At the end of a flip-top table a steel beam sticks out through the leg's head, and this piece closes the open tube and tidies the head's outer face; it carries no load, but shoes and chairs knock it. Taking the beam's axis and the leg's middle plane as datum, the tube is 35 mm square outside and 31 mm inside, ends 34 mm out and has 4 mm holes through its top and bottom walls 29.5 mm out, while the head's face lies 28.3 mm out at the axis and leans outward by 1.5 degrees going up. When the top is upright, a steel cheek 32 to 35 mm out has its edge on a line from 38 mm across and 58 mm up to 47 mm across and 28 mm up, and must pass freely. On the side away from the cheek the head's face rounds back: level with the axis and 25 mm across, it lies only 20.5 mm out. 2,000 are needed a year.

With knocks but no load, a soft moulding that pushes in by hand is enough. I use black TPE with 2.5 mm walls.

A hollow square plug, 31.4 mm wide, squeezes 7 mm deep into the 31 mm tube, with a chamfered lead. Two barbs, 0.56 mm proud of the plug, snap into the cross holes. TPE is soft enough to bend past the tube's edge, and for the barbs to pull out of a plain mould.

The visible part is a lopsided shield that ends 40 mm out, with its front edge rounded to 6 mm. Its skirt is cut to the head's leaning face with a 0.2 mm gap. The upper corner toward the cheek is rounded to 9 mm, because a square corner would touch the cheek's edge.

The model, in CadQuery:

```python
"""Front cover."""

from math import radians, tan
import cadquery as cq

HEIGHT = 740
TOP_T = 28
UNDER = HEIGHT - TOP_T
HEAD_Z = 568
LIGHT_DRAFT = 0.6
CORE_DRAFT = 2
PAD_T = 3
SHEET_T = 3
WEB_Z = UNDER - SHEET_T
HEAD_H = WEB_Z - PAD_T - HEAD_Z
HEAD_DEPTH = 54.6
HEAD_DRAFT = 1.5
HEAD_ROWS = [(0, -27.3, 27.3, 27), (44, -28.5, 59, 17), (74, -46, 81, 10), (104, -63, 81.5, 9), (HEAD_H, -64, 82, 9)]
BEAM_W = 35
BEAM_WALL = 2
BEAM_R = 4
BEAM_Z = 606
BEAM_INSIDE = BEAM_W - 2 * BEAM_WALL
COVER_CORNERS = [((-36, -104), 25), ((43, 17), 45), ((43, 44), 9), ((-20, 44), 9)]  # about the beam, with their radii
COVER_BACK, COVER_FRONT, COVER_WALL, COVER_R, COVER_GAP = 19, 40, 2.5, 6, 0.2
PLUG_W, PLUG_FROM = BEAM_INSIDE + 0.4, 27  # a soft plug in the beam's end
BARB_AT = 29.5
BARB_L = 2.8
BARB_W = 2.4
BARB_H = 0.8


def rounded(corners):
    """A flat outline from corners and their radii."""
    outline = cq.Wire.makePolygon([cq.Vector(*at, 0) for at, _ in corners], close=True)
    for at, radius in corners:
        corner = cq.NearestToPointSelector((*at, 0)).filter(outline.Vertices())
        outline = outline.fillet2D(radius, corner)
    return outline


def head_loft():
    """The Y of the head; its origin is the seat on the column."""
    rows = [
        cq.Sketch()
        .rect(right - left, HEAD_DEPTH + 2 * z * tan(radians(HEAD_DRAFT)))
        .vertices()
        .fillet(radius)
        .moved(cq.Location(cq.Vector((left + right) / 2, 0, z)))
        for z, left, right, radius in HEAD_ROWS
    ]
    return cq.Workplane("XY").placeSketch(*rows).loft(ruled=True)


def cover_shell(wall):
    """The shield toward -y, or with a wall the room inside it."""
    outline = rounded(COVER_CORNERS)
    if wall:
        outline = outline.offset2D(-wall)[0]
    return (
        cq.Workplane("XZ")
        .workplane(offset=COVER_BACK)
        .placeSketch(cq.Sketch().face(outline))
        .extrude(COVER_FRONT - COVER_BACK - wall, taper=CORE_DRAFT)
        .faces("<Y")
        .edges()
        .fillet(COVER_R - wall)
    )


def cover_seat():
    """The head's face, which the cover's skirt follows."""
    return head_loft().translate((0, -COVER_GAP, HEAD_Z - BEAM_Z))


def plug(wall, draft):
    """The plug's outside, or with a wall the room inside it."""
    width = PLUG_W - 2 * wall
    return (
        cq.Workplane("XZ")
        .workplane(offset=PLUG_FROM)
        .placeSketch(cq.Sketch().rect(width, width).vertices().fillet(BEAM_R - wall))
        .extrude(COVER_FRONT - PLUG_FROM - COVER_WALL, taper=draft)
    )


def make_front_cover():
    cover = cover_shell(0).cut(cover_shell(COVER_WALL)).cut(cover_seat())
    cover = cover.union(plug(0, -LIGHT_DRAFT)).cut(plug(COVER_WALL, LIGHT_DRAFT))

    plug_end = cover.faces(cq.NearestToPointSelector((0, -PLUG_FROM, 0))).val()
    cover = cover.newObject(plug_end.outerWire().Edges()).chamfer(0.8)

    bore, lead, catch = BEAM_INSIDE / 2, BARB_L / 2 - BARB_AT, -BARB_L / 2 - BARB_AT
    barb = (
        cq.Workplane("YZ")
        .polyline([(lead, bore - 1), (lead, bore), (catch, bore + BARB_H), (catch, bore - 1)])
        .close()
        .extrude(BARB_W / 2, both=True)
    )
    return cover.union(barb).union(barb.mirror("XY"))


result = make_front_cover()
```
